This is the base of a noodle machine's dough carriage, 500 a year: it stands on two lift posts, each with an M8 thread, and closes the underside of a cover whose inside is 270 × 278 mm. From the midpoint between the posts, with x to the rear, the posts are at (0, ±100) mm and the cover's centre at (71, 0); four rod blocks at (−39 and 165, ±134), a motor mount at (63, 81) and a screw support at (63, −114) each have two M5 threads 22 mm apart along x. End sensors need M3 screws at x = 35, y = −100, −90, 30 and 40, a terminal strip at (8, −49) and (8, 29), and a cable conduit threaded M16 × 1.5 comes up at (31, −68); hands on the dough can load the plate with 200 N, 188 mm to either side of x = 53.

All the neighbours stand on one flat face, so a plain plate does it: 6 mm 6061, laser-cut to 266 × 277 mm, with its holes drilled and tapped.

That size leaves 2 mm to the cover at front and rear and 0.5 mm at the sides, so it closes the underside without a further panel.

Posts get 9 mm holes. Blocks, motor mount and screw support get twelve 5.5 mm holes, with screws from below, so the slide can be assembled first and set on whole. The six M3 holes are tapped in the plate. So is the conduit's, where 6 mm gives four turns of M16 × 1.5; a lock nut does the rest.

The worst hand load acts 241 mm from the posts, 48 N m in all. It enters the plate round two small post ends, and the local stress there is the point to test.

CAD program (CadQuery, mm):

```python
"""Lift plate. The midpoint between the posts is at x = -53 here, and z = 0 is the underside."""

import cadquery as cq

CLEAR = {3: 3.4, 4: 4.5, 5: 5.5, 6: 6.6, 8: 9, 10: 11}
SKIN = 1
TRAVERSE_HALF = 65
POST_U = -53
POST_Y = 100
CONDUIT_AT = (-22, -68)
CONDUIT_D = 16
COVER_U = 18
COVER_W = 280
PLATE_T, PLATE_L, PLATE_W = 6, 266, 277
TABLE_U = 10
ROD_SPAN = 204
ROD_US = (TABLE_U - ROD_SPAN / 2, TABLE_U + ROD_SPAN / 2)
BLOCK_T = 10
BLOCK_PITCH = 22
BLOCK_Y = COVER_W / 2 - SKIN - BLOCK_T / 2
MOUNT_Y = 81
SUPPORT_Y = -114
BRACKET_Y = -30
END_SENSORS = [(TABLE_U - 22, BRACKET_Y + side * TRAVERSE_HALF) for side in (-1, 1)]
END_SENSOR_PITCH, STRIP_AT, STRIP_PITCH = 10, (-45, -10), 78


def around(centre, offsets):
    return [(centre[0] + a, centre[1] + b) for a, b in offsets]


BLOCKS = [(u, y) for u in ROD_US for y in (-BLOCK_Y, BLOCK_Y)]
BLOCK_SCREWS = [(u + side * BLOCK_PITCH / 2, y) for u, y in BLOCKS + [(TABLE_U, MOUNT_Y), (TABLE_U, SUPPORT_Y)] for side in (-1, 1)]
END_SENSOR_SCREWS = [(u - 6, y + side * END_SENSOR_PITCH / 2) for u, y in END_SENSORS for side in (-1, 1)]
STRIP_SCREWS = around(STRIP_AT, [(0, -STRIP_PITCH / 2), (0, STRIP_PITCH / 2)])

plate = (
    cq.Workplane("XY")
    .moveTo(COVER_U, 0)
    .rect(PLATE_L, PLATE_W)
    .extrude(PLATE_T)
    .edges("|Z")
    .fillet(3)
    .faces(">Z")
    .workplane(origin=(0, 0, 0))
    .pushPoints([(POST_U, -POST_Y), (POST_U, POST_Y)])
    .hole(CLEAR[8])
    .pushPoints(BLOCK_SCREWS)
    .hole(CLEAR[5])
    .pushPoints(END_SENSOR_SCREWS + STRIP_SCREWS)
    .hole(3)
    .pushPoints([CONDUIT_AT])
    .hole(CONDUIT_D)
)

result = plate
```
